The right side of a mower's engine bay needs a removable cover, 60 a year. It keeps hands, branches and stones out.

x runs rearward, y to the right from the middle, z up from the ground. Two 38 mm tubes stand at x = -200 and x = 540, y = 405. They bend at z = 580 and z = 700, then lean inward by 215 mm over 295 mm of height.

The cover rests on tabs with M6 threads, whose faces lie 3 mm outside the plane of the tube axes. They are at (x, z) = (-162, 479), (502, 376) and (502, 592), and 104 and 290 mm up each leaning leg from its bend, 38 mm from the tube's axis. The tabs are welded, so expect them to be a millimetre out.

A foot with bolt heads fills x below -140 up to z = 357. The track runs outside y = 445.

The tubes bend at different heights, so a cover that follows them needs a sloping crease. I fold it from one 2 mm DC01 sheet, laser-cut, with 3 mm inside radii.

The lower field is upright. The crease climbs at 9 degrees from one tube's bend to the other's, and the upper field leans in by about 36 degrees over 374 mm. Crease and leaning field stiffen the sheet, and an 18 mm lip turned inward does the same for its top edge.

The panel is about 700 mm long and stops 5 mm short of each tube, so it can't rub the paint there. Its lower edge is at z = 300, but at z = 364 as far back as x = -115, to clear the foot and its bolts. It stands 35 mm inside the track.

Seven holes of 9 mm leave the M6 screws 1.5 mm each way. Holes of 7.6 mm would leave only 0.8 mm, less than the millimetre that the tabs may be out. Each screw gets an 18 mm washer, 1.6 mm thick, since its 10 mm head can't cover such a hole off centre. M6 x 10 screws still fill the thread of the 6 mm tabs: 10 - 2 - 1.6 = 6.4 mm. Powder coat keeps off rust.

CAD program (CadQuery, mm):

```python
"""Right panel."""

import math
import cadquery as cq

PANEL_HOLE = 9  # leaves an M6 screw 1.5 each way, as the welded tabs may be 1 out; an 18 washer covers it
HOOP_D = 38
HOOP_Y, LEAN = 405, (215, 295)  # the upper legs go in and up by LEAN
FRONT_X = -200
FRONT_KNEE = 580
REAR_X = 540
REAR_KNEE = 700
FOOT_Z = 342
TAB_T = 6
TAB_HOLE = 19
PANEL_T, PANEL_R, PANEL_INSET, PANEL_BOTTOM, PANEL_SLOPE, PANEL_LIP = 2, TAB_T / 2, 24, 300, 374, 18
LOW_TABS = ((FRONT_X, 479), (REAR_X, 376), (REAR_X, 592))
HIGH_TABS = (104, 290)


def crease(x):
    """Height of the side panels' crease, which runs from knee to knee of the hoops."""
    return FRONT_KNEE + (x - FRONT_X) * (REAR_KNEE - FRONT_KNEE) / (REAR_X - FRONT_X)


CREASE = cq.Vector(REAR_X - FRONT_X, 0, REAR_KNEE - FRONT_KNEE)
LEG = cq.Vector(0, *LEAN).normalized()  # up the left upper legs
SLOPE = cq.Plane((FRONT_X, -HOOP_Y, FRONT_KNEE), CREASE, CREASE.cross(LEG))  # through both of them
TAB_REACH = HOOP_D / 2 + TAB_HOLE


def slope_tab(x, s):
    """The hole, in the SLOPE plane, of a panel tab s up the upper leg of the hoop at x."""
    along = LEG.cross(SLOPE.zDir) * (1 if x == FRONT_X else -1)
    position = cq.Vector(x, -HOOP_Y, crease(x)) + LEG * s + along * TAB_REACH
    return SLOPE.toLocalCoords(position).toTuple()[:2]


upright = cq.Plane(SLOPE.origin, CREASE, (0, -1, 0))
lean = math.degrees(upright.zDir.getAngle(SLOPE.zDir))
slant = LEG.dot(SLOPE.xDir) / LEG.dot(SLOPE.yDir)
front, rear = PANEL_INSET, CREASE.Length - PANEL_INSET
x0, _, z0 = SLOPE.toWorldCoords((front, 0)).toTuple()
x1, _, z1 = SLOPE.toWorldCoords((rear, 0)).toTuple()
shift = slant * PANEL_SLOPE
lip = cq.Plane(SLOPE.toWorldCoords((0, PANEL_SLOPE, TAB_T / 2 - PANEL_R)), CREASE, upright.yDir)

# upright sheet
lower = (
    cq.Workplane("XZ")
    .workplane(offset=HOOP_Y + TAB_T / 2)
    .polyline([
        (x0, z0),
        (x0, FOOT_Z + 22),
        (-115, FOOT_Z + 22),
        (-115, PANEL_BOTTOM),
        (x1 - 38, PANEL_BOTTOM),
        (x1, PANEL_BOTTOM + 33),
        (x1, z1),
    ])
    .close()
    .pushPoints([(x + (TAB_REACH if x == FRONT_X else -TAB_REACH), z) for x, z in LOW_TABS])
    .circle(PANEL_HOLE / 2)
    .extrude(PANEL_T)
    .edges("|Y")
    .edges(cq.selectors.BoxSelector((-120, -HOOP_Y - 10, PANEL_BOTTOM - 1), (REAR_X, -HOOP_Y, FOOT_Z + 23)))
    .fillet(5)
    .edges("|Y")
    .edges(cq.selectors.NearestToPointSelector((x0, -HOOP_Y - TAB_T / 2 - PANEL_T / 2, FOOT_Z + 22)))
    .fillet(3)
)

# bend at the crease
crease_bend = (
    cq.Workplane(cq.Plane(SLOPE.origin, CREASE, upright.yDir * -1))
    .moveTo(front, PANEL_R)
    .rect(rear - front, PANEL_T, centered=False)
    .revolve(lean, (0, 0), (-1, 0))
)

# sloping sheet
upper = (
    cq.Workplane(SLOPE)
    .workplane(offset=TAB_T / 2)
    .polyline([(front, 0), (rear, 0), (rear + shift, PANEL_SLOPE), (front + shift, PANEL_SLOPE)])
    .close()
    .pushPoints([slope_tab(x, s) for x in (FRONT_X, REAR_X) for s in HIGH_TABS])
    .circle(PANEL_HOLE / 2)
    .extrude(PANEL_T)
)

# bend at the lip
lip_bend = (
    cq.Workplane(cq.Plane(lip.origin, CREASE, SLOPE.yDir * -1))
    .moveTo(front + shift, PANEL_R)
    .rect(rear - front, PANEL_T, centered=False)
    .revolve(90 - lean, (0, 0), (-1, 0))
)

# lip, with its free corners rounded
lip_sheet = (
    cq.Workplane(lip)
    .workplane(offset=PANEL_R)
    .moveTo(front + shift, 0)
    .rect(rear - front, PANEL_LIP, centered=False)
    .extrude(PANEL_T)
    .edges(cq.selectors.ParallelDirSelector(lip.zDir))
    .edges(">Y")
    .fillet(5)
)

panel = lower.union(crease_bend).union(upper).union(lip_bend).union(lip_sheet)

result = panel.mirror("XZ")
```
